Design the housing that carries a rotary encoder's spindle; 10,000 a year. Sizes in mm, z rearward from the mounting face.

- Bracket: 50 H7 bore, entered 3; four M5 cap screws on a 56 square, driven from behind.
- Shaft seal 30 × 7: z −2.5 to 4.5.
- Wave washer, 31.6 across: z 7 to 9.
- Bearings 32 × 9, outer rings bonded: from z 9 and z 34. The rear one's snap ring, 36.7 across, starts at 39.8.
- Optical base at z 43: pilot 37.17 × 1.6; M2.5 screws at radius 22, at 90, 210 and 330°; 2.5 dowel at radius 26.3, 270°, reaching in 2.5.
- Cover: rim at z 25.5; bore 65 to z 32.3, 63.8 beyond z 34.5; 60 × 2 O-ring; M2.5 screws at z 30, same angles.

Bearing loads are 248 N front, 148 N rear, 50 N along. Coolant, 0 to 60 °C.

The volume pays for a die, so this is an A380 casting, turned where it locates something. The bearing bore is 32.02, which leaves a film for the bonding compound. The 37.2 recess behind it is cut with it, so the optical base's pilot runs true to the shaft. The step at z 39.8 stops the snap ring if a pull on the shaft is too hard for the bond.

Six drafted pockets separate the bearing tube from the outer wall. The ribs between them, 5 wide at the mouth, take the screws and the dowel. A ring cored out of the spigot's face avoids a thick lump of metal round the seal.

The O-ring groove is 60.5 across. Against the cover's 63.8 bore that leaves 1.65 for a 2 mm cord, about 17 % squeeze. The land under the cover screws is 64.9, so the cover's wider step clears the ring, which stands 64.5 across. Flat seats cut into the barrel's blend let the M5 heads sit square.

The model, in CadQuery:

```python
"""Housing."""

import math
import cadquery as cq

FLANGE = 68
FLANGE_T = 4.5
FLANGE_CORNER = 2
FLANGE_CORNER_R, FLANGE_EDGE_R = 1, 0.5
FLANGE_SWELL, FLANGE_SWELL_L, FLANGE_SWELL_BLEND_R = 1, 38, 10  # each side swells round the barrel's foot
FLANGE_DRAFT = 2
MOUNT_PITCH = 56  # four M5 screws on a square
MOUNT_HOLE_D = 5.4
MOUNT_SEAT_D = 9.4  # flat for an ISO 4762 M5 head
SPIGOT_D = 50  # h6, centres the unit in its bracket
SPIGOT_L = 3
BARREL_D = 67.4  # at the cover's rim
BARREL_DRAFT = 1.1
BARREL_END = 25.5
BARREL_BLEND_R = 2
LEAD = 0.5  # lead-in of the bores, the spigot and the cover's seat
EDGE = 0.3  # broken edges of the turned pieces
BEARING_BORE = 32.02  # G6: retaining compound fills the play and bonds both outer rings
BEARING_W = 9
FRONT_BEARING_Z = 9
SPACER_L = 16
SNAP_RING_DEPTH = 3.2
SNAP_RECESS_D = 37.2  # H7, cut with the bearing bore: it centres the optical base
WAVE_HIGH = 2  # 3.8 when free: its 89 N preload the bearings against the optical base while their bond cures
SEAL_D, SEAL_W = 30, 7  # DIN 3760 AS, in an H8 bore; its sprung lip faces out, toward the coolant
SEAL_SUNK = 0.5
LAND_D = 26  # the wall between seal and wave washer
REAR_BEARING_Z = FRONT_BEARING_Z + BEARING_W + SPACER_L
HOUSING_END = REAR_BEARING_Z + BEARING_W
BORE_FLOOR = FRONT_BEARING_Z - WAVE_HIGH
SEAL_FLOOR = SEAL_SUNK + SEAL_W - SPIGOT_L
SEAT_D = 63.7  # the cover slides over it
SEAT_LEAD = 1.5
SCREW_LAND_D, SCREW_LAND_END = 64.9, 32  # under the cover's screws, wider than the O-ring
ORING_GROOVE_D, ORING_GROOVE_W = 60.5, 2.65  # the ring stands 64.5 across, and is squeezed by 17 per cent
ORING_GROOVE_Z = 36
TUBE_D = 40.4  # round the bearings
WALL_BORE = 57
RIBS, RIB_W = 6, 5
POCKET_FLOOR = 4.5
RECESS_OD, RECESS_ID, RECESS_FLOOR, RECESS_DRAFT = 45, 35.5, 1.5, 8  # cores out the spigot, which would be too thick to die-cast
POCKET_R, POCKET_FLOOR_R, POCKET_DRAFT = 2.5, 1.2, 1.4
THREAD_D, THREAD_PITCH = 2.5, 0.45
TAP_DRILL = THREAD_D - THREAD_PITCH
TAP_DEPTH, DRILL_DEPTH = 7, 8
TAP_MOUTH_D = 3
SCREW_ANGLES = (90, 210, 330)  # cover and retainer screws, from +x
COVER_SCREW_Z = 30
DOWEL_HOLE, DOWEL_HOLE_DEPTH = 2.6, 3.5  # for the optical base's dowel
DOWEL_R = 26.3
CLOCK_ANGLE = 270
RETAINER_SCREW_R = 22


def slope(degrees):
    return math.tan(math.radians(degrees))


def polar(radius, degrees):
    return radius * math.cos(math.radians(degrees)), radius * math.sin(math.radians(degrees))


def radial(degrees, radius, z):
    """A plane that faces outward from the axis."""
    return cq.Plane(origin=(*polar(radius, degrees), z), xDir=(0, 0, 1), normal=(*polar(1, degrees), 0))


def turned(*corners):
    """A solid of revolution from the (radius, z) corners of its half section."""
    return cq.Workplane("XZ").polyline(corners).close().revolve(360, (0, 0, 0), (0, 1, 0))


RETAINER_SCREWS = [polar(RETAINER_SCREW_R, angle) for angle in SCREW_ANGLES]
CLOCK_DOWEL = polar(DOWEL_R, CLOCK_ANGLE)
BARREL_ROOT_R = BARREL_D / 2 + (BARREL_END - FLANGE_T) * slope(BARREL_DRAFT)


def flange_outline():
    h = FLANGE / 2
    c = h - FLANGE_CORNER
    s = FLANGE_SWELL_L / 2
    top = h + FLANGE_SWELL
    return (
        cq.Sketch()
        .arc((h, -s), (top, 0.0), (h, s))
        .segment((h, c)).segment((c, h)).segment((s, h))
        .arc((0.0, top), (-s, h))
        .segment((-c, h)).segment((-h, c)).segment((-h, s))
        .arc((-top, 0.0), (-h, -s))
        .segment((-h, -c)).segment((-c, -h)).segment((-s, -h))
        .arc((0.0, -top), (s, -h))
        .segment((c, -h)).segment((h, -c)).close()
        .assemble()
        .vertices().filter(lambda v: v.Center().Length > 0.6 * FLANGE)  # the corners
        .fillet(FLANGE_CORNER_R)
        .reset()
        .vertices().filter(lambda v: v.Center().Length < 0.6 * FLANGE)  # the ends of the swells
        .fillet(FLANGE_SWELL_BLEND_R)
        .reset()
    )


def housing_body():
    """The flange and the barrel, as the die leaves them."""
    foot = BARREL_ROOT_R + BARREL_BLEND_R + EDGE  # the round on the flange's edge runs out into the barrel's blend
    barrel = turned(
        (0, 0), (foot + FLANGE_T, 0), (foot, FLANGE_T), (BARREL_ROOT_R, FLANGE_T), (BARREL_D / 2, BARREL_END), (0, BARREL_END)
    ).edges(cq.selectors.RadiusNthSelector(1)).fillet(BARREL_BLEND_R)
    outline = flange_outline()
    envelope = cq.Workplane("XY").placeSketch(outline).extrude(BARREL_END, taper=FLANGE_DRAFT)
    flange = (
        cq.Workplane("XY").placeSketch(outline).extrude(FLANGE_T, taper=FLANGE_DRAFT)
        .faces(">Z").edges().fillet(FLANGE_EDGE_R)
    )
    # seats for the screw heads
    seats = (
        cq.Workplane("XY", origin=(0, 0, FLANGE_T))
        .rarray(MOUNT_PITCH, MOUNT_PITCH, 2, 2).circle(MOUNT_SEAT_D / 2).extrude(BARREL_BLEND_R)
    )
    return barrel.intersect(envelope).union(flange).cut(seats)


def housing_pocket():
    """One of the cored pockets between bearing tube, outer wall and ribs"""
    half_angle = 180 / RIBS
    apex = RIB_W / 2 / math.sin(math.radians(half_angle))  # where the flanks of two ribs would meet
    x, y = polar(FLANGE, half_angle)
    mouth = (
        cq.Sketch()
        .circle(WALL_BORE / 2)
        .circle(TUBE_D / 2, mode="s")
        .polygon([(-apex, 0), (-apex - x, y), (-apex - x, -y), (-apex, 0)], mode="i")
        .vertices().fillet(POCKET_R)
        .reset()
    )
    # drawn mouth down, then turned over
    return (
        cq.Workplane("XY").placeSketch(mouth).extrude(HOUSING_END - POCKET_FLOOR, taper=POCKET_DRAFT)
        .faces(">Z").edges().fillet(POCKET_FLOOR_R)
        .rotate((0, 0, 0), (1, 0, 0), 180)
        .translate((0, 0, HOUSING_END))
    )


def spigot_recess():
    """The ring that is cored out of the spigot's face"""
    top = -SPIGOT_L - 1
    lean = (RECESS_FLOOR - top) * slope(RECESS_DRAFT)
    return turned(
        (RECESS_ID / 2, top), (RECESS_OD / 2, top), (RECESS_OD / 2 - lean, RECESS_FLOOR), (RECESS_ID / 2 + lean, RECESS_FLOOR)
    ).faces(">Z").edges().fillet(POCKET_FLOOR_R)


spigot = cq.Workplane("XY").circle(SPIGOT_D / 2).extrude(-SPIGOT_L).faces("<Z").edges().chamfer(LEAD)
housing = housing_body().union(spigot).cut(spigot_recess())

# the cover's seat with its screw land and O-ring groove
seat = turned(
    (0, BARREL_END), (SCREW_LAND_D / 2, BARREL_END), (SCREW_LAND_D / 2, SCREW_LAND_END), (SEAT_D / 2, SCREW_LAND_END + SEAT_LEAD),
    (SEAT_D / 2, HOUSING_END - SEAT_LEAD), (SEAT_D / 2 - LEAD, HOUSING_END), (0, HOUSING_END))
groove = (
    cq.Workplane("XY", origin=(0, 0, ORING_GROOVE_Z))
    .circle(BARREL_D / 2).circle(ORING_GROOVE_D / 2).extrude(ORING_GROOVE_W)
)
housing = housing.union(seat).cut(groove)

pocket = housing_pocket()
for i in range(RIBS):
    housing = housing.cut(pocket.rotate((0, 0, 0), (0, 0, 1), i * 360 / RIBS))

# seats of the seal, the wave washer, the bearings and the snap ring
step = HOUSING_END - SNAP_RING_DEPTH
bore = turned(
    (0, -SPIGOT_L), (SEAL_D / 2 + LEAD, -SPIGOT_L), (SEAL_D / 2, 2 * LEAD - SPIGOT_L), (SEAL_D / 2, SEAL_FLOOR), (LAND_D / 2, SEAL_FLOOR),
    (LAND_D / 2, BORE_FLOOR), (BEARING_BORE / 2, BORE_FLOOR), (BEARING_BORE / 2, step - LEAD), (BEARING_BORE / 2 + LEAD, step),
    (SNAP_RECESS_D / 2, step), (SNAP_RECESS_D / 2, HOUSING_END - EDGE), (SNAP_RECESS_D / 2 + EDGE, HOUSING_END), (0, HOUSING_END))
housing = housing.cut(bore)

mount_holes = cq.Workplane("XY").rarray(MOUNT_PITCH, MOUNT_PITCH, 2, 2).circle(MOUNT_HOLE_D / 2).extrude(FLANGE_T)
housing = housing.cut(mount_holes)

end = cq.Workplane("XY", origin=(0, 0, HOUSING_END))
housing = housing.copyWorkplane(end).pushPoints(RETAINER_SCREWS).cskHole(THREAD_D, TAP_MOUTH_D, 90, TAP_DEPTH)
housing = housing.copyWorkplane(end).pushPoints(RETAINER_SCREWS).hole(TAP_DRILL, DRILL_DEPTH)
housing = housing.copyWorkplane(end).pushPoints([CLOCK_DOWEL]).cskHole(DOWEL_HOLE, TAP_MOUTH_D, 90, DOWEL_HOLE_DEPTH)

for angle in SCREW_ANGLES:
    land = radial(angle, SCREW_LAND_D / 2, COVER_SCREW_Z)
    housing = housing.cut(cq.Workplane(land).circle(THREAD_D / 2).extrude(-TAP_DEPTH))
    housing = housing.cut(cq.Workplane(land).circle(TAP_DRILL / 2).extrude(-DRILL_DEPTH))

result = housing
```
